Background: a robot's depth camera looks out through a dark, closed face. This part is that face.

Requirements, in mm from the middle of the head's nodding axis (x forward, z up):
- The camera's front is at x = 60. Its four openings, 10 across, lie at z = 113, at 12 and 47.5 either side of the middle.
- It measures depth by infrared, so the view must not be distorted or dimmed in that band. One of the two inner openings is a colour lens, which needs visible light as well.
- A foam pad on the camera, 6 thick when free, must be squeezed by about a quarter to keep the projector's reflection from the other lenses.
- It sits in a recess in the front head shell, flush with the shell at the cheeks and chin; above it the shell's brow stands further forward, at about x = 72. Seen from the side, the recess runs from (41.5, 132.5) down to (41.5, 84), then to (52, 40), with these corners rounded by 6, 40 and 5, and is open to the front. Its upper edge runs forward toward (100, 135), its lower edge toward (100, 38).
- The head is 136 wide at camera height.
- It must survive falls on turf.
- 200 a year.

Clear optics decide this part. A printed or bent sheet would not give a clean flat window that also wraps round the cheeks, so it earns a polished mould. The material is smoked polycarbonate, which is tough and passes infrared. Its tint must also pass visible light, as a grade that is black to the eye would blind the colour lens.

The wall is 2 mm at the flat, about 2.5 where it rounds into the cheeks and about 1.8 at the lower edge. The front is cut flat at x = 66.5, so its inner face lies at 64.5, which is 4.5 mm from the camera and squeezes the 6 mm foam by a quarter. At camera height the flat reaches past the outer openings at 47.5 mm, so all four look through parallel faces. An 8 mm radius blends it into the cheeks.

The sides narrow toward the front, so the tool opens in one straight pull without slides. The edge follows the recess with 0.3 mm of gap all round, and the visor is bonded in. The gate belongs on the rear edge, out of the view, and must be trimmed flush because it lies in that gap.

The model, in build123d:

```python
"""Visor."""

import math
from bisect import bisect
from dataclasses import dataclass, field
from functools import cache
from itertools import accumulate
from build123d import *

HEAD_ROWS = [(22, 32, -12, 52, (2.4, 2.2), 12), (48, 52, -44, 68, (3.4, 2.2), 8), (80, 64, -62, 73, (4.5, 2.3), 5), (110, 68, -68, 73, (6, 2.3), 5), (190, 68, -68, 73, (5.4, 2.3), 5)]
VISOR_T = 2
VISOR_X = 41.5
VISOR_GAP = 0.3
FACE_X, FACE_BLEND = 66.5, 8  # the visor's flat front, and the radius round it
CUT = Mode.SUBTRACT
WAYS = {"+x": (1, 0, 0), "-x": (-1, 0, 0), "+y": (0, 1, 0), "-y": (0, -1, 0), "+z": (0, 0, 1), "-z": (0, 0, -1)}
UPRIGHT = Plane((0, 0, 0), x_dir=(0, 0, 1), z_dir=(1, 0, 0))


def outline(*corners):
    """A sketch through corners (u, v) or (u, v, radius)."""
    points = [c[:2] for c in corners]
    anticlockwise = sum(a[0] * b[1] - b[0] * a[1] for a, b in zip(points, points[1:] + points[:1])) > 0
    with BuildSketch(mode=Mode.PRIVATE) as sketch:
        Polygon(*(points if anticlockwise else points[::-1]), align=None)
        for u, v, radius in (c for c in corners if len(c) == 3 and c[2]):
            fillet(sketch.vertices().sort_by_distance((u, v, 0))[0], radius)
    return sketch.sketch


def rect(u0, u1, v0, v1, r=0):
    return outline((u0, v0, r), (u1, v0, r), (u1, v1, r), (u0, v1, r))


def pad(sketch, axis, start, end, mode=Mode.ADD):
    """Extrudes a sketch along x (drawn in y, z), y (drawn in x, z) or z (drawn in x, y)."""
    way = Vector(WAYS["+" + axis])
    plane = {"x": Plane.YZ, "y": Plane.XZ, "z": Plane.XY}[axis]
    extrude(Pos(way * min(start, end)) * (plane * sketch), abs(end - start), dir=way, mode=mode)


@dataclass
class Moulding:
    """A moulded shell: its outer body on one side of the parting, less what core, cavity and slides keep free."""

    pull: str
    parting: float
    body: Part
    room: Part
    windows: list = field(default_factory=list)  # formed by the core
    recesses: list = field(default_factory=list)  # formed by the cavity
    sides: dict = field(default_factory=dict)  # each slide's pull: its block and its pins

    def piece(self):
        with BuildPart() as shell:
            add(self.body)
            add(self.room, mode=CUT)
            way = Vector(WAYS[self.pull])
            split(bisect_by=Plane(Vector(WAYS["+" + self.pull[1]]) * self.parting, z_dir=way), keep=Keep.TOP)
            for steel in (self.windows, self.recesses, *(pins for _, pins in self.sides.values())):
                if steel:
                    add(steel, mode=CUT)
        return shell.part


def solids_of(*features):
    """The solids that features make, apart from any piece. Each is a function and its sizes."""
    with BuildPart(mode=Mode.PRIVATE) as part:
        for feature, *sizes in features:
            feature(*sizes)
    return list(part.part.solids())


def cross_section(x, y0, y1, z0, z1, n, mid, slope, side):
    """The outline across X at x: y0 to y1 wide at height mid, z0 to z1 high. n: 2 an ellipse, 3 full, 6 nearly square; (above, below) if they differ. Both halves lean in from mid by slope, the draft."""
    y, half, edges, spans = (y0 + y1) / 2, (y1 - y0) / 2, [], 24 if slope else 12
    for high, power in zip((z1 - mid, z0 - mid), n if isinstance(n, tuple) else (n, n)):
        if abs(high) < 1e-6:
            edges.append(Edge.make_line((x, y1, mid), (x, y0, mid)))
            continue
        lean = min(slope * abs(high), 0.6 * half)
        turns = [k * math.pi / 400 for k in range(401)]
        rise = [abs(math.sin(t)) ** (2 / power) if 0 < k < 400 else 0 for k, t in enumerate(turns)]
        fine = [Vector(x, y + (half - lean * r) * math.copysign(abs(math.cos(t)) ** (2 / power), math.cos(t)), mid + high * r) for t, r in zip(turns, rise)]
        run = [0, *accumulate((b - a).length for a, b in zip(fine, fine[1:]))]
        spots = [(bisect(run, s := run[-1] * k / spans) - 1, s) for k in range(1, spans)]
        points = [fine[0], *(fine[i] + (fine[i + 1] - fine[i]) * ((s - run[i]) / (run[i + 1] - run[i])) for i, s in spots), fine[-1]]
        ways = [Vector(0, -lean, way * high).normalized() * (run[-1] / spans) for way in (1, -1)]
        edges.append(Edge.make_spline(points, ways, parameters=list(range(spans + 1)), scale=False))
    return Wire([edges[side < 0], Edge.make_line((x, y0, mid), (x, y1, mid))] if side else edges)


def rounded(s, depth, how):
    """Rows that close the end s over depth: a "dome", a barrel about "y" or "z" (which narrows at its tip, for draft), or "flat" with an edge of that radius."""
    x, y0, y1, z0, z1, n, mid = s
    y, out = (y0 + y1) / 2, []
    for f in (0.12, 0.2, 0.3, 0.4, 0.5, 0.6, 0.7, 0.8, 0.87, 0.93, 0.97, 0.99, 1):
        fy, fz = {"dome": (f, f), "y": (1, f), "z": (f, 1 - (1 - f) ** 4 * 1.3), "flat": (1, 1)}[how]
        edge = abs(depth) * (1 - f) * (how == "flat")
        out.append((x + depth * (1 - math.sqrt(1 - f * f)), y + (y0 - y) * fy + edge, y + (y1 - y) * fy - edge, mid + (z0 - mid) * fz + edge, mid + (z1 - mid) * fz - edge, n, mid))
    return out


def even(rows):
    """Rows at even steps, on curves that pass through the given ones and never overshoot them: a loft through uneven sections bulges."""
    flat = [(*r[:5], *(r[5] if isinstance(r[5], tuple) else (r[5], r[5])), r[6]) for r in rows]
    steps = [math.hypot(b[0] - a[0], max(abs(v - u) for u, v in zip(a[1:5], b[1:5]))) for a, b in zip(flat, flat[1:])]
    rates = [[(v - u) / h for u, v in zip(a, b)] for a, b, h in zip(flat, flat[1:], steps)]
    slopes = [rates[0], *([2 * p * q / (p + q) if p * q > 0 else 0 for p, q in zip(a, b)] for a, b in zip(rates, rates[1:])), rates[-1]]
    out, count = [], min(max(round(sum(steps) / 15), 20), 40)
    for i in range(count):
        s, k = i * sum(steps) / (count - 1), 0
        while k < len(steps) - 1 and s > steps[k]:
            s, k = s - steps[k], k + 1
        t, h = s / steps[k], steps[k]
        r = [(1 + 2 * t) * (1 - t) ** 2 * a + t * (1 - t) ** 2 * h * p + t * t * (3 - 2 * t) * b + t * t * (t - 1) * h * q for a, b, p, q in zip(flat[k], flat[k + 1], slopes[k], slopes[k + 1])]
        out.append((*r[:5], (r[5], r[6]), r[7]))
    return out


def laid(rows, wall, start, end, past):
    rows = [(*r[:5], r[5] if len(r) > 5 else 2.5, r[6] if len(r) > 6 else (r[3] + r[4]) / 2) for r in rows]
    if wall:
        slope = lambda k, i: (rows[min(k + 1, len(rows) - 1)][i] - rows[max(k - 1, 0)][i]) / (rows[min(k + 1, len(rows) - 1)][0] - rows[max(k - 1, 0)][0])
        rows = [(r[0], *(r[i] + wall * math.hypot(1, slope(k, i)) * (1 if i % 2 else -1) for i in range(1, 5)), *r[5:]) for k, r in enumerate(rows)]
    for way, how in ((1, start), (-1, end)):
        first, rest = (rows[0], rows[1:]) if way > 0 else (rows[-1], rows[-2::-1])
        first = (first[0] + way * (wall if how else -past * bool(wall)), *first[1:])
        rows = ((rounded(first, way * max(how[0] - wall, 1), how[1]) if how else [first]) + rest)[::way]
    return even(rows)


def lofted(rows, wall=0.0, start=None, end=None, side=0, past=1.0, draft=0, plane=Plane.XY):
    """A smooth solid along X through rows (x, y0, y1, z0, z1, n, mid); n and mid may be left off; mid = z0 (a flat bottom) is for solid bodies with square or dome ends only.
    start, end: (depth, "dome", "y", "z" or "flat") closes that end inside the first or last x, round or with an edge radius, and the next row lies further in than depth; None cuts it square and leaves it open.
    With wall: the room inside, which runs past an open end. side: 1 or -1 gives only what lies above or below mid; a room then reaches 1 past it, so that a half shell is the one less the other. plane: where X, Y and Z lie."""
    rows = [(*r[:6], r[6] - side * bool(wall)) for r in laid(rows, wall, start, end, past)]
    near = [(rows[max(k - 1, 0)], rows[min(k + 1, len(rows) - 1)]) for k in range(len(rows))]
    steep = [min(math.hypot(1, max(abs(b[1] - a[1]), abs(b[2] - a[2])) / (b[0] - a[0])), 4) for a, b in near]
    return Solid.make_loft([plane * cross_section(*r, math.tan(math.radians(draft)) * s, side) for r, s in zip(rows, steep)])


def skin(rows, wall=0.0, plane=UPRIGHT, **ends):
    """A limb's outer body, or with wall its room, from rows of height, half width, back, front, fullness and widest line."""
    return lofted([(z, -half, half, back, front, n, mid) for z, half, back, front, n, mid in rows], wall, plane=plane, **ends)


@cache
def head_body(wall=0):
    return skin(HEAD_ROWS, wall, end=(68, "dome"))


def face_outline(inset=0):
    """The visor, seen from the side."""
    return outline((VISOR_X + inset, 132.5 - inset, 6), (VISOR_X + inset, 84, 40), (52 + inset, 40 + inset, 5), (100, 38 + inset), (100, 135 - inset))


@cache
def face_body(wall=0):
    """The head with the visor's flat front."""
    with BuildPart(mode=Mode.PRIVATE) as face:
        add(head_body(wall))
        split(bisect_by=Plane.YZ.offset(FACE_X - wall), keep=Keep.BOTTOM)
        fillet(face.faces().sort_by(Axis.X)[-1].edges(), FACE_BLEND - wall)
    return face.part


def visor_moulding():
    """Smoked polycarbonate, clear to infrared, from a polished, straight-pull tool; the core forms its edge. The camera looks through the flat front, which bends no ray."""
    edge = solids_of((pad, rect(VISOR_X - 2, 85, 20, 185) - face_outline(VISOR_GAP), "y", -80, 80))
    return Moulding("+x", VISOR_X + VISOR_GAP, face_body(), face_body(VISOR_T), edge)


result = visor_moulding().piece()
```
